Wanted, 300,000 times a year: the insulating former for a relay coil of 4800 turns of 0.12 mm wire, whose copper may reach 100 °C and whose ends are soldered to two brass tags; class V-0 is required. It lies on a 6 mm steel core, between an insulating film at the rear, which is the datum, and the core's 8.5 mm head 16.4 mm forward. Behind the 0.2 mm film is a 1.5 mm yoke with a 2.6 mm hole 8 mm below the axis, which must stop the coil from turning; film also lies 11.7 mm above the axis, and a saddle with an arc of 23.3 mm diameter supports the coil from below at 15.4 to 16.7 mm forward. The tags, 0.8 mm thick with 2.4 mm anchoring heads, are centred 1.2 mm forward and 5.5 mm to each side, and emerge downward 11 mm below the axis.

Hot copper, soldered tags and the V-0 demand lead to PBT-GF30 V0. It is injection moulded directly over the tags, which saves fitting them later and locks their heads in the plastic.

Winding room sets the proportions. An 8 mm barrel leaves a wall of 0.9 mm over the core, thinning to 0.75 mm at the front. With 23.2 mm flanges, the space is 12.9 x 7.6 = 98 mm². The copper takes 4800 x 0.0113 = 54 mm², or 55%, which leaves room for enamel and the gaps between turns.

The rear flange is 2.5 mm thick because it holds the tags, with about 0.8 mm of plastic on either side of them. A flat-edged apron gives both tags a square exit. The front flange holds none, so 1 mm is enough.

A 2.4 mm pip, 1.3 mm long, passes through the film into the yoke's hole and keeps the coil from turning and straining its wires.

The mould parts through the axis, so the flanges' inner faces slope by 0.15 mm. The bore is straight for 3 mm at the rear to centre on the core, then widens forward to release its slide.

The model, in CadQuery:

```python
"""Bobbin, stood on its rear face: the film is at z = 0, +Z points forward and +Y is up in the relay."""

from math import radians, tan
import cadquery as cq

DRAFT = 0.6
SLOPE = tan(radians(DRAFT))
PLAY = 0.2
SLIDE_PLAY = 0.15
IRON = 1.5
YOKE_Y = 12.2
HINGE_Y = -6
CORE_D = 6
POLE_T = 1.6
LINER_T = 0.2
PIP_D, PIP_DROP = 2.4, 8  # keys the bobbin to the yoke
TUBE_D = 8
FLANGE_D = 23.2
FRONT_FLANGE = 1
REAR_FLANGE = 2.5
TAG_X, TAG_W, TAG_T, TAG_IN, TAG_OUT, TAG_Z, APRON = 5.5, 1.4, 0.8, 2.8, 3, 1.2, 11
TAGS = [(x, -APRON, TAG_Z) for x in (-TAG_X, TAG_X)]
CORE_L = YOKE_Y - HINGE_Y - POLE_T
BOBBIN_L = CORE_L - LINER_T


def make_coil_tag():
    stem = cq.Workplane("XY").box(TAG_W, TAG_IN, TAG_T, centered=(True, False, True))
    # head that anchors it in the moulding
    head = (
        cq.Workplane("XY", origin=(0, TAG_IN - 1.2, 0))
        .box(2 * (TAG_W - PLAY), 1.2, TAG_T, centered=(True, False, True))
        .edges("|Z")
        .fillet(0.4)
    )
    blade = (
        cq.Workplane("XY", origin=(0, -TAG_OUT, 0))
        .box(2 * TAG_W, TAG_OUT, TAG_T, centered=(True, False, True))
        .edges("|Z")
        .fillet(0.4)
    )
    return stem.union(head).union(blade)


bore, barrel, rim, front = (CORE_D + SLIDE_PLAY) / 2, TUBE_D / 2, FLANGE_D / 2, BOBBIN_L - FRONT_FLANGE
bobbin = (
    cq.Workplane("XZ")
    .polyline([
        (bore, 0), (rim - 0.4, 0), (rim, 0.4), (rim, REAR_FLANGE - 0.15), (barrel, REAR_FLANGE), (barrel, front),
        (rim, front + 0.15), (rim, BOBBIN_L), (bore + BOBBIN_L * SLOPE, BOBBIN_L), (bore, CORE_D / 2),
    ])
    .close()
    .revolve(360, (0, 0, 0), (0, 1, 0))
)

# apron for the tags
apron = cq.Workplane("XY", origin=(0, -APRON, 0)).box(
    2 * (TAG_X + 2), APRON - 5, REAR_FLANGE - 0.15, centered=(True, False, False)
)
pip = cq.Workplane("XY", origin=(0, -PIP_DROP, 0)).circle(PIP_D / 2).extrude(PLAY - IRON, taper=DRAFT)
bobbin = bobbin.union(apron).union(pip)

for at in TAGS:
    bobbin = bobbin.cut(make_coil_tag().translate(at))

result = bobbin
```
